The piston rod of a rock breaker's lift cylinder holds up the whole arm. Bore 150, stroke 890; dimensions in mm.

- It runs in seals and a gland for a 90 rod.
- From its seat in the piston to the face of the pin's eye it measures 1,023. Fully out, the cylinder is 2,275 between pins.
- The piston takes its end in a socket 15 deep, with an O-ring groove that starts 5 from the end. An M36 bolt reaches 52 into the rod.
- The eye has a centring stub of 49.8, 6 long.
- Push up to 353 kN, pull up to 226 kN.
- Seals are slid on over the piston's end and must not be cut.
- Abrasive dust and rain.
- The everyday lathe takes 300. Quantity 60 a year.

Buckling comes first. Taken as a plain 90 mm bar over the full 2,275 mm, the rod fails at π² x 210,000 x 3.2 million / 2,275² = 1,280 kN, 3.6 times the push. The barrel stiffens half of that length in fact.

At 1,023 mm it is too long for the lathe, so it is C45 bar, sawn, hardened, ground to 89.85 mm and chromed against dust and rust.

The piston's end has a 20 degree lead-in, 1.5 mm deep and 4.1 mm long, with its crest blended by 2 mm. It ends short of the O-ring's groove, so the ring still seals on the full diameter. This cone is milled before the rod is ground, to its finished tip of 86.85 mm. The blend is only 0.12 mm deep and grinding would take it off, leaving an edge that cuts seals, so the crest is rounded and polished after grinding, and polished again after the chrome.

An M36 thread, 58 mm deep, takes the piston's bolt, which sees 226 kN / 817 mm² = 277 MPa and so must be of a high grade. At the other end a 50 mm socket, 7 mm deep, centres the eye for welding.

CAD program (build123d, mm):

```python
"""Lift rod. Wiper, rod seal and the piston's O-ring go on over the lead-in, which is blended into the shaft and ends short of the O-ring's groove."""

import math
from typing import NamedTuple
from build123d import *

class Size(NamedTuple):
    """What the cylinders of one bore share."""

    bore: float
    tube: float
    rod: float
    head: float  # outside of collar and gland
    circle: float  # of the gland screws
    screw: int
    neck: float  # from a pin to the eye's flat
    cap: float
    piston: float
    spigot: float
    flange: float
    bolt: int
    eye: tuple  # outside, width, socket for its stub
    bearing: tuple  # ISO 12240-1 series W: bore and width, outside, outer ring's width, sphere
    clip: tuple  # DIN 472: groove, thickness
    nipple: float  # on an eye, degrees from its neck
    spear: tuple = None  # the cushion at the cap: diameter, length


class Ram(NamedTuple):
    name: str
    size: Size
    closed: float  # pin to pin
    stroke: float
    stop: float  # length of the stop tube

    @property
    def barrel_z(self):
        return self.size.neck + self.size.cap

    @property
    def piston_z(self):
        return self.barrel_z + CAP_SPIGOT

    @property
    def barrel_end(self):
        return self.piston_z + self.size.piston + self.stop + self.stroke

    @property
    def face_z(self):
        return self.barrel_end + self.size.spigot

    @property
    def rod_z(self):
        return self.piston_z + self.size.piston - ROD_SOCKET

    @property
    def rod_length(self):
        return self.closed - self.size.neck - self.rod_z


CAP_SPIGOT = 12
ROD_SOCKET = 15
ROD_PLAY = 0.15
ROD_LEAD_IN, ROD_BLEND = (1.5, 20), 2  # for the seals, after ISO 3601-2: depth and angle, and the radius that blends it
EYE_STUB = 6
LARGE = Size(150, 180, 90, 215, 184, 16, 115, 55, 80, 75, 30, 36, (170, 74, 50), (80, 120, 55, 105), (124, 4), 120)
LIFT_RAM = Ram("Lift", LARGE, 1385, 890, 0)
PITCH = {6: 1, 8: 1.25, 10: 1.5, 12: 1.75, 16: 2, 20: 2.5, 30: 3.5, 36: 4}


def section(*corners):
    """Half of a turned piece: corners (diameter, z), or (diameter, z, chamfer)."""
    points, plain = [], [Vector(c[0] / 2, c[1]) for c in corners]
    for k, (corner, at) in enumerate(zip(corners, plain)):
        neighbours = (plain[k - 1], plain[(k + 1) % len(plain)])
        points += [at + (other - at).normalized() * corner[2] for other in neighbours] if len(corner) > 2 else [at]
    with BuildSketch(Plane.XZ) as sketch:
        with BuildLine():
            Polyline(*points, close=True)
        make_face()
    return sketch.sketch


class Drilled(NamedTuple):
    """A hole with a drill's point; it may be tapped to (thread, pitch), or reamed."""

    at: tuple
    along: tuple
    d: float
    depth: float
    thread: tuple = None
    tapped: float = 0
    reamed: bool = False


def tapped(at, along, thread, depth):
    d, pitch = thread if isinstance(thread, tuple) else (thread, PITCH[thread])
    return Drilled(at, along, d - pitch, depth + 3 * pitch, (d, pitch), depth)


def drill(list_of_holes):
    for hole in list_of_holes:
        mouth = [(hole.thread[0], -1), (hole.thread[0], hole.tapped), (hole.d, hole.tapped)] if hole.thread else [(hole.d, -1)]
        with BuildPart() as bit:
            revolve(section((0, -1), *mouth, (hole.d, hole.depth), (0, hole.depth + 0.3 * hole.d)), Axis.Z)
        add(Plane(hole.at, z_dir=hole.along) * bit.part, mode=Mode.SUBTRACT)


def rod_holes(ram):
    return [tapped((0, 0, 0), (0, 0, 1), ram.size.bolt, 1.5 * ram.size.bolt + 4), Drilled((0, 0, ram.rod_length), (0, 0, -1), ram.size.eye[2], EYE_STUB + 1)]


def rod_lead_in(ram):
    """The cone at the piston's end: corners (diameter, z), from its tip."""
    d, (depth, angle) = ram.size.rod - ROD_PLAY, ROD_LEAD_IN
    return (d - 2 * depth, 0), (d, depth / math.tan(math.radians(angle)))


ram = LIFT_RAM

with BuildPart() as part:
    tip, (d, crest) = rod_lead_in(ram)
    revolve(section((0, 0), tip, (d, crest), (d, ram.rod_length), (0, ram.rod_length)), Axis.Z)
    fillet(part.edges().filter_by(GeomType.CIRCLE).group_by(Axis.Z)[1], ROD_BLEND)
    drill(rod_holes(ram))

result = part.part
```
